A crawler's gear train drives its wheels, or a leg of a larger undercarriage, through short axles that leave a gas-filled hull. Design the axle for the front and rear positions. Distances run outward from the machine's middle plane.
- Bearings: 10 x 19 x 5 at 20 to 25 mm, and 12 x 21 x 5 at 35.5 to 40.5.
- Gear: 12 mm bore, 8 wide, from 25.5 to 33.5, with a 4 x 4 x 8 key.
- Two lip seals for a 12 mm shaft, at 41 to 46 and 47.5 to 52.5. They arrive with the side cover, from outside, over the finished axle.
- The driven part has a 10 mm hexagon socket, from 54 to 66.4. Small wheels are held by one M5 bolt instead.
- Peak torque 4.3 N m, in gritty sewage.
- 400 a year.

Seal lips in grit need a hard track, and sewage needs stainless, so this is 420: turned, hardened, then ground on the seats and the track.

The diameters step so that everything goes on from its own end. The inner bearing and the gear come from inboard, up to a 14.5 mm collar. The outer bearing comes from outboard, up to the collar's other side. The seal track is 11.95 mm, just under the 12.01 mm bearing seat, so the ring passes without scraping it.

The hexagon's corners are turned down to 11.2 mm, which clears the outer bearing's bore. It doesn't clear the seals: a free lip for a 12 mm shaft measures about 11 mm, and the hexagon's edges can nick it. So the side cover goes on over a thin greased sleeve, 11.3 mm inside and 11.8 outside, with a nose that tapers to 10 mm beyond the axle's end. It covers the hexagon and the neck. Behind them, a 2 mm cone rises from the 9.8 mm neck to the track and lifts the lips on from the sleeve without a cut.

The neck is the weakest section, since the M5 hole reaches into it. At 4.3 N m it sees 16 x 4300 x 9.8 / (pi x (9.8^4 - 5^4)) = 25 MPa in torsion.

CAD program (FreeCAD, mm):

```python
"""End axle."""

import math
import FreeCAD as App
import Part
from FreeCAD import Vector

PITCH = {1.6: 0.35, 2: 0.4, 2.5: 0.45, 3: 0.5, 4: 0.7, 5: 0.8, 6: 1}  # ISO 261, coarse
PRESS = 0.02
SEAT = 0.01
PILOT = 0.06
TRACK, HEX_NECK = 0.05, (0.2, 2)  # a seal's track lies so far under the bearing seat; the neck behind a hexagon, under its flats and wide
LEAD_IN = 0.4
GASKET = 0.5
B6800 = (10, 19, 5, 12.9)
B6801 = (12, 21, 5, 14.9)
AXLE_KEY = (4, 8, 2.5, 1.8)
BODY_HALF = 34
GEAR_CASE_X = 25
AXLE_GEAR_W = 8
AXLE_HEX, AXLE_HEX_D, AXLE_CONE_L, AXLE_HEX_X, AXLE_END_X = 10, 11.2, 2, 56, 66  # takes the crawler's own single-bolt wheels
SIDE_X = BODY_HALF + GASKET
AXLE_BEARING_X = SIDE_X + 1
AXLE_START_X = GEAR_CASE_X - B6800[2]


def sin(degrees):
    return math.sin(math.radians(degrees))


def cos(degrees):
    return math.cos(math.radians(degrees))


def drilled(d, depth, top):
    return Part.makeCylinder(d / 2, depth, Vector(0, 0, top - depth))


def tapped(m, depth, top):
    return drilled(m, depth, top).fuse(drilled(m - PITCH[m], depth + 2 * PITCH[m], top))


def outline(corners):
    """A face through corners (x, y, z)."""
    points = [Vector(*c) for c in corners]
    return Part.Face(Part.makePolygon(points + points[:1]))


def contour(start, steps, lead=LEAD_IN, least=1.3):
    """(radius, z) along the outside of a turned piece. A step is (diameter, end), or (diameter, end, end diameter) for a cone; the outer corners of shoulders higher than least get a lead-in."""
    points, z = [], start
    for d, end, *cone in steps:
        points += [p for p in ((d / 2, z), ((cone[0] if cone else d) / 2, end)) if not points or p != points[-1]]
        z = end
    ends = [(points[0][0] - 9, start), *points, (points[-1][0] - 9, z)]
    out = []
    for a, (r, z), b in zip(ends, ends[1:], ends[2:]):
        if a[1] == z and b[0] == r and r - a[0] > least and b[1] - z > 2 * lead:
            out += [(r - lead, z), (r, z + lead)]
        elif b[1] == z and a[0] == r and r - b[0] > least and z - a[1] > 2 * lead:
            out += [(r, z - lead), (r - lead, z)]
        else:
            out.append((r, z))
    return out


def half_section(start, outside):
    # on the YZ plane the seam of the turned faces falls on a flat of the hexagon
    corners = [(0, start), *contour(start, outside), (0, outside[-1][1])]
    return outline([(0, r, z) for r, z in corners])


def hexagon_end(d, cone, across, corners, start, end):
    """The steps from a seal's track to a hexagon that begins at start: a cone, up which the lip rides from under the flats, and a neck."""
    neck, root = across - HEX_NECK[0], start - HEX_NECK[1]
    return [(d - TRACK, root - cone), (d - TRACK, root, neck), (neck, start), (corners, end)]


def keyseat(d, key, middle):
    """The floor of a keyseat on the +x side of a shaft."""
    x, r = d / 2 - key[2], key[0] / 2
    low, high = middle - key[1] / 2 + r, middle + key[1] / 2 - r
    a, b = Vector(x, -r, low), Vector(x, -r, high)
    c, e = Vector(x, r, high), Vector(x, r, low)
    return Part.Face(Part.Wire([
        Part.LineSegment(a, b).toShape(),
        Part.Arc(b, Vector(x, 0, high + r), c).toShape(),
        Part.LineSegment(c, e).toShape(),
        Part.Arc(e, Vector(x, 0, low - r), a).toShape(),
    ]))


def hexagon(across, z=0):
    return outline([(across / 2 / cos(30) * cos(a), across / 2 / cos(30) * sin(a), z) for a in range(0, 360, 60)])


def round_the_hexagon(across, z, height):
    up = Vector(0, 0, height)
    return hexagon(3 * across, z).extrude(up).cut(hexagon(across, z).extrude(up))


AXLE_STEPS = [(B6800[0] + SEAT, GEAR_CASE_X), (B6801[0] + PRESS, GEAR_CASE_X + 0.5 + AXLE_GEAR_W), (14.5, AXLE_BEARING_X), (B6801[0] + SEAT, AXLE_BEARING_X + B6801[2]),
              *hexagon_end(B6801[0], AXLE_CONE_L, AXLE_HEX, AXLE_HEX_D, AXLE_HEX_X, AXLE_END_X)]
AXLE_KEY_X = GEAR_CASE_X + 0.4 + AXLE_KEY[1] / 2

axle = half_section(AXLE_START_X, AXLE_STEPS).revolve(Vector(0, 0, 0), Vector(0, 0, 1), 360)
axle = axle.cut(keyseat(B6801[0], AXLE_KEY, AXLE_KEY_X).extrude(Vector(AXLE_KEY[0], 0, 0)))
axle = axle.cut(round_the_hexagon(AXLE_HEX - PILOT, AXLE_HEX_X, AXLE_END_X))
axle = axle.cut(tapped(5, 10.5, AXLE_END_X))

result = axle.removeSplitter()
Part.show(result)
```
